Needed: 20,000 gears a year that drive an actuator's lead screw at up to 900 rpm, greased, with 0.19 N m in work and 0.51 N m in a jam. The gear sits on a 7.94 mm seat with a flat 3.0 mm from the axis, between the bearing's inner ring (8 mm bore, 11.5 mm outside) and a shaft circlip 9.1 mm behind it, and passes the screw's pull of up to 450 N from one to the other. Measured back from the bearing's face, it meshes with an 18-tooth pinion (module 0.6, 20 degrees, unshifted) at 4.75 to 10.15 mm, 18.6 mm off the axis; a larger wheel on the same shaft begins at 10.15 mm, and a housing circlip round the hub leaves 11.8 mm free.

At 18.6 mm and module 0.6 the pair needs 62 teeth in all, so this gear has 44. The toothed rim is 4 mm wide and lies 5 to 9 mm behind the bearing, within the pinion's length and 1.15 mm short of the neighbouring wheel.

A 5 mm hub fills the distance to the bearing and works as the spacer that carries the screw's pull. At 11 mm across it bears on the inner ring only and clears the housing circlip. The whole length is 9 mm, so 0.1 mm is left for fitting the shaft circlip.

The bore is 8 mm with a flat 3.05 mm from the axis. The flat drives over the full 9 mm and needs no key or pressing. Teeth, hub and flat all come from the sintering tool; the gear is then hardened. A 0.6 mm fillet joins hub and rim.

The part in CadQuery (millimetres):

```python
"""Output gear. z = 0 is the rim's rear face, 9 mm behind the bearing's face; z points toward the bearing, and the hub's end at z = 9 bears on it."""

import math
import cadquery as cq

MODULE = 0.6
PRESSURE_ANGLE = 20
BACKLASH = 0.12
OUTPUT_TEETH = 44
OUTPUT_W = 4
HUB_D = 11
HUB_L = 5
HUB_ROOT_R = 0.6
GEAR_BORE = 8
GEAR_FLAT = 3.05  # from the axis


def polar(r, angle):
    return r * math.cos(math.radians(angle)), r * math.sin(math.radians(angle))


def flatted(d, flat):
    """A round with a flat toward +y."""
    half = math.sqrt((d / 2) ** 2 - flat**2)
    return cq.Workplane("XY").moveTo(-half, flat).threePointArc((0, -d / 2), (half, flat)).close()


def gear_outline(teeth, shift=0):
    """Involute teeth with round roots; one tooth points along x."""
    pitch_r, alpha = MODULE * teeth / 2, math.radians(PRESSURE_ANGLE)
    base_r, tip_r, foot_r, root_r = pitch_r * math.cos(alpha), *(pitch_r + MODULE * (shift + k) for k in (1, -1, -1.25))
    thick = MODULE * (math.pi / 2 + 2 * shift * math.tan(alpha)) - BACKLASH / 2

    def half_angle(r):
        roll = math.acos(min(base_r / r, 1))
        return math.degrees(thick / 2 / pitch_r + math.tan(alpha) - alpha - math.tan(roll) + roll)

    radii = [foot_r + (tip_r - foot_r) * k / 5 for k in range(6)]
    outline = cq.Workplane("XY").moveTo(*polar(foot_r, -half_angle(foot_r)))
    for middle in (360 * k / teeth for k in range(teeth)):
        rising, falling = ([polar(r, middle + side * half_angle(r)) for r in radii[::-side]] for side in (-1, 1))
        outline = (
            outline.spline(rising[1:], includeCurrent=True)
            .threePointArc(polar(tip_r, middle), falling[0])
            .spline(falling[1:], includeCurrent=True)
            .threePointArc(polar(root_r, middle + 180 / teeth), polar(foot_r, middle + 360 / teeth - half_angle(foot_r)))
        )
    return outline.close()


result = (
    gear_outline(OUTPUT_TEETH)
    .extrude(OUTPUT_W)
    .union(cq.Workplane("XY").circle(HUB_D / 2).extrude(OUTPUT_W + HUB_L))
    .edges(cq.selectors.BoxSelector((-HUB_D / 2 - 1, -HUB_D / 2 - 1, OUTPUT_W - 1), (HUB_D / 2 + 1, HUB_D / 2 + 1, OUTPUT_W + 1), boundingbox=True))
    .fillet(HUB_ROOT_R)
    .cut(flatted(GEAR_BORE, GEAR_FLAT).extrude(OUTPUT_W + HUB_L))
)
```
